A seafloor vehicle's square truss frame is built from modules, and we need the horizontal main member that runs from a frame corner to the module's end. Measured from the corner, where its axis crosses that of an identical member at 90°, it ends at 499 mm over a plug of 44.2 mm diameter with an upright 8 mm cross pin at 472 mm. Braces of 19 mm meet it at the corner, at 438 mm, and either at 228 mm or at 42 and 414 mm; clamps for 48 to 51 mm tube must fit on it.

When the crane snatches, it carries 9 kN along its axis and up to 320 N m of bending. It works in seawater at 6,000 m, and we can't heat-treat after joining. We need 32 a year.

The plug and the clamps leave little choice of section: 50.8 mm tube with a 3.175 mm wall has a 44.45 mm bore, so the plug slides in with 0.25 mm to spare. I take 6061, which welds well and stands seawater. The area is 475 mm² and the section modulus 5,330 mm³, so the load gives 19 + 60 = 79 MPa. That suits even the softened metal beside a weld, at about 100 MPa.

The tube is sawn square at one end and at 45° at the other, where two of them meet in a mitre and are welded. An 8 mm hole through both walls takes the pin. It bears 9,000 N / (2 x 8 x 3.175 mm²) = 177 MPa. A second hole, 8.2 mm at 140 mm from the corner, lets the tube flood on the way down and drain on deck; sealed, it would have to stand 610 bar.

The model, in build123d:

```python
"""Corner chord."""

from build123d import *

FRAME_HALF = 750  # middle of the frame to the chords' axes
BAY = 500
CHORD_D, CHORD_WALL = 50.8, 3.175  # takes stage couplers for 48 to 51 mm tube
SEAM = 2  # between two modules, the spigot's collar
PIN_D = 8
PIN_FROM_SEAM = 28
FLOOD_D = 8.2
FLOOD_FROM_END = 140


def ring_section(outside, bore, plane=Plane.XY):
    with BuildSketch(plane, mode=Mode.PRIVATE) as section:
        Circle(outside / 2)
        Circle(bore / 2, mode=Mode.SUBTRACT)
    return section.sketch


CORNER_CHORD_LONG = FRAME_HALF - BAY / 2 - SEAM / 2
CORNER_CHORD_HOLES = [(FRAME_HALF - BAY / 2 - PIN_FROM_SEAM, PIN_D), (FLOOD_FROM_END, FLOOD_D)]


def chord_tube(start, end, holes, wall=CHORD_WALL):
    """Chord tube along x, with upright holes through both walls."""
    with BuildPart() as tube:
        extrude(ring_section(CHORD_D, CHORD_D - 2 * wall, Plane.YZ.offset(start)), amount=end - start)
        for x, d in holes:
            with Locations((x, 0, 0)):
                Hole(d / 2, CHORD_D)
    return tube.part


with BuildPart() as chord:
    add(chord_tube(-CHORD_D, CORNER_CHORD_LONG, CORNER_CHORD_HOLES))
    split(bisect_by=Plane((0, 0, 0), z_dir=(1, -1, 0)))

result = chord.part
```
